Each cable entering our fibre box needs a base that carries its clamp and its anchor post. Four per box, 20,000 a year. Datum: floor level, on the cable's line, y into the box, mm. The rear wall's inner face is at y -20.5.

A strap presses the sheath, 5 to 10 in diameter, down on this piece. It has flat feet 10 wide, M3 screws at x ±14, y -2, and an arch 6 high, and must still grip a 5 sheath. The cable's opening spans z 5 to 29.

The post stands at y 21 on an 8 washer. An M4 screw holds it from below through a 9 hole in the 1 thick floor. The screw's head is 8 across and 3.1 high and mustn't stand below the floor.

The cable's core pulls the post rearward with 100 N at about z 14. An earth lug, 9 wide, sits at x 25.

A hat section in 1 mm DC01, stamped in a progressive die and spot-welded to the floor, carries both jobs in one piece. It is 38 mm wide, which clears the earth lug.

The top stands 8 mm high, lifting the sheath into the opening, and takes two clinch nuts for the strap's M3 screws. A round pad, 1.2 mm high, is embossed under the cable. It cuts the strap's 6 mm arch to 4.8, so a 5 mm sheath is gripped before the strap's feet touch.

The front foot is 22 mm long and carries the post on an embossed plinth, 2.5 mm high. The screw's head sinks into its hollow and ends 0.4 mm inside the floor's underside. On a flat foot it would stand 2.1 mm below the box.

The 100 N pull tips the post rearward and goes through the welded feet into the floor. How the thin plinth bears that needs a test.

The model, in OpenSCAD:

```openscad
// Clamp seat. Hat section that lifts the cable to the entry; its front foot carries the post.

$fn = 96;
eps = 0.01;

T = 1; // sheet
R = 1; // inside bend radius
CLINCH = 4.2; // hole of the M3 self-clinching nuts
CLEAR = 4.5; // M4 clearance hole
SADDLE_Y = -79;
CLAMP_L = 38;
CLAMP_HOLES = [-14, 14];
SEAT_Y = -77;
SEAT_TOP = 18;
SEAT_H = 8;
SEAT_FEET = [10, 22];
SEAT_NUTS = [for (x = CLAMP_HOLES) [x, SADDLE_Y - SEAT_Y]];
// top and height of the seat's embosses, under the cable and under the post
PAD = [5, 1.2];
PLINTH = [10, 2.5];
POST_Y = -56;
CORNER = 1.5; // of small stampings

outer = SEAT_TOP / 2;
inner = outer - T;
rear = outer + SEAT_FEET[0];
front = outer + SEAT_FEET[1];

function arc(c, r, from, to, n = $fn / 4) =
    [for (i = [0:n]) let (a = from + (to - from) * i / n) c + r * [cos(a), sin(a)]];

module section() {
    // centres of the four bends
    foot_y = outer + R;
    foot_z = T + R;
    top_y = inner - R;
    top_z = SEAT_H - T - R;

    polygon(concat(
        // underside
        [[-rear, 0]],
        arc([-foot_y, foot_z], R + T, -90, 0),
        arc([-top_y, top_z], R, 180, 90),
        arc([top_y, top_z], R, 90, 0),
        arc([foot_y, foot_z], R + T, 180, 270),
        [[front, 0]],
        // upper side
        [[front, T]],
        arc([foot_y, foot_z], R, 270, 180),
        arc([top_y, top_z], R + T, 0, 90),
        arc([-top_y, top_z], R + T, 90, 180),
        arc([-foot_y, foot_z], R, 0, -90),
        [[-rear, T]]
    ));
}

module outline() {
    offset(r = CORNER)
        offset(delta = -CORNER)
            translate([-CLAMP_L / 2, -rear])
                square([CLAMP_L, rear + front]);
}

module hat() {
    intersection() {
        rotate([90, 0, 90])
            linear_extrude(CLAMP_L, center = true)
                section();
        translate([0, 0, -eps])
            linear_extrude(SEAT_H + 2 * eps)
                outline();
    }
}

// 45 degree cone, its flank carried on by eps below the face
module emboss(size) {
    d = size[0];
    rise = size[1];
    translate([0, 0, -eps])
        cylinder(h = rise + eps, r1 = d / 2 + rise + eps, r2 = d / 2);
}

module embosses() {
    translate([0, 0, SEAT_H])
        emboss(PAD);
    translate([0, POST_Y - SEAT_Y, T])
        emboss(PLINTH);
}

module hole(at, d) {
    translate([at[0], at[1], -eps])
        cylinder(h = SEAT_H + PAD[1] + 2 * eps, d = d);
}

module seat() {
    difference() {
        union() {
            hat();
            embosses();
        }
        translate([0, 0, -T])
            embosses();
        for (at = SEAT_NUTS)
            hole(at, CLINCH);
        hole([0, POST_Y - SEAT_Y], CLEAR);
    }
}

seat();
```
